Design the mount for a stepper motor that drives a turntable through a belt round its rim. Take the motor shaft's axis and the deck's top as datum.

The motor stands above your part with its shaft down, mounting face at 29 mm. It is NEMA 23: 56.4 mm square, 38.1 mm boss 1.6 mm high, four 5.1 mm holes on a 47.14 mm square, 0.7 kg. Below the face a pulley 32 mm across carries the belt at 11 mm, pulling about 30 N toward the turntable.

The endless belt goes on slack, so the motor must then move at least 5 mm away from the turntable and lock. The deck is 10 mm aluminium and can be tapped.

There is room for 34 mm toward the turntable, 73 mm away from it and 64 mm across. One per machine, 150 a year.

The pulley needs open space on the turntable's side, so the support has to come from behind: a Z, with a shelf for the motor, one leg and a foot pointing away from the belt.

It is 3 mm stainless 304, laser-cut and folded twice, 60 mm wide. The shelf reaches 30 mm toward the turntable, and the leg starts 38 mm behind the shaft, clear of the pulley. Belt and motor weight bend the shelf at the leg with at most 30 x 16.5 + 7 x 39.5 = 770 N mm, or 8.6 MPa. Even the 21.6 mm of width left beside the motor's hole would see only 24 MPa from it.

A 38.4 mm hole centres the motor's boss, and four 5.5 mm holes take M5 screws.

In the foot, two slots of 12 x 5.5 mm, 36 mm apart, point along the belt's pull. They give 6.5 mm of travel, and M5 screws into the deck lock it.

CAD program (CadQuery, mm):

```python
"""Drive bracket; z runs along the motor shaft's axis, with the deck's top at z = 129, and x points away from the turntable."""

import cadquery as cq

BASE_TOP = 119
DECK_T = 10
DECK_TOP = BASE_TOP + DECK_T
DRIVE_Z = 158
DRIVE_T = 3
DRIVE_W = 60
DRIVE_LEG, DRIVE_FOOT, DRIVE_SCREW_X, DRIVE_SCREW_PITCH = 38, 68, 55, 36
NEMA23 = (56.4, 56, 47.14, 5.1, 38.1, 1.6, 8, 21)
CLEAR = {2: 2.4, 3: 3.4, 4: 4.5, 5: 5.5}


def bend(x, z):
    """Selects the edge along y at a corner of the profile."""
    return cq.selectors.NearestToPointSelector((x, 0, z))


bracket = (
    cq.Workplane("XZ")
    .polyline([
        (-DRIVE_W / 2, DRIVE_Z - DRIVE_T),
        (DRIVE_LEG, DRIVE_Z - DRIVE_T),
        (DRIVE_LEG, DECK_TOP),
        (DRIVE_FOOT, DECK_TOP),
        (DRIVE_FOOT, DECK_TOP + DRIVE_T),
        (DRIVE_LEG + DRIVE_T, DECK_TOP + DRIVE_T),
        (DRIVE_LEG + DRIVE_T, DRIVE_Z),
        (-DRIVE_W / 2, DRIVE_Z),
    ])
    .close()
    .extrude(DRIVE_W / 2, both=True)
)

# inside bend radius DRIVE_T, outside twice that
bracket = (
    bracket
    .edges("|Y").edges(bend(DRIVE_LEG, DRIVE_Z - DRIVE_T)).fillet(DRIVE_T)
    .edges("|Y").edges(bend(DRIVE_LEG + DRIVE_T, DRIVE_Z)).fillet(2 * DRIVE_T)
    .edges("|Y").edges(bend(DRIVE_LEG + DRIVE_T, DECK_TOP + DRIVE_T)).fillet(DRIVE_T)
    .edges("|Y").edges(bend(DRIVE_LEG, DECK_TOP)).fillet(2 * DRIVE_T)
)

bracket = (
    bracket
    .copyWorkplane(cq.Workplane("XY", origin=(0, 0, DRIVE_Z)))
    .pushPoints([(0, 0)])
    .hole(NEMA23[4] + 0.3, DRIVE_T)
    .copyWorkplane(cq.Workplane("XY", origin=(0, 0, DRIVE_Z)))
    .rarray(NEMA23[2], NEMA23[2], 2, 2)
    .hole(CLEAR[5], DRIVE_T)
    .copyWorkplane(cq.Workplane("XY", origin=(DRIVE_SCREW_X, 0, DECK_TOP)))
    .rarray(1, DRIVE_SCREW_PITCH, 1, 2)
    .slot2D(12, CLEAR[5])  # belt tension
    .cutBlind(DRIVE_T)
)

result = bracket
```
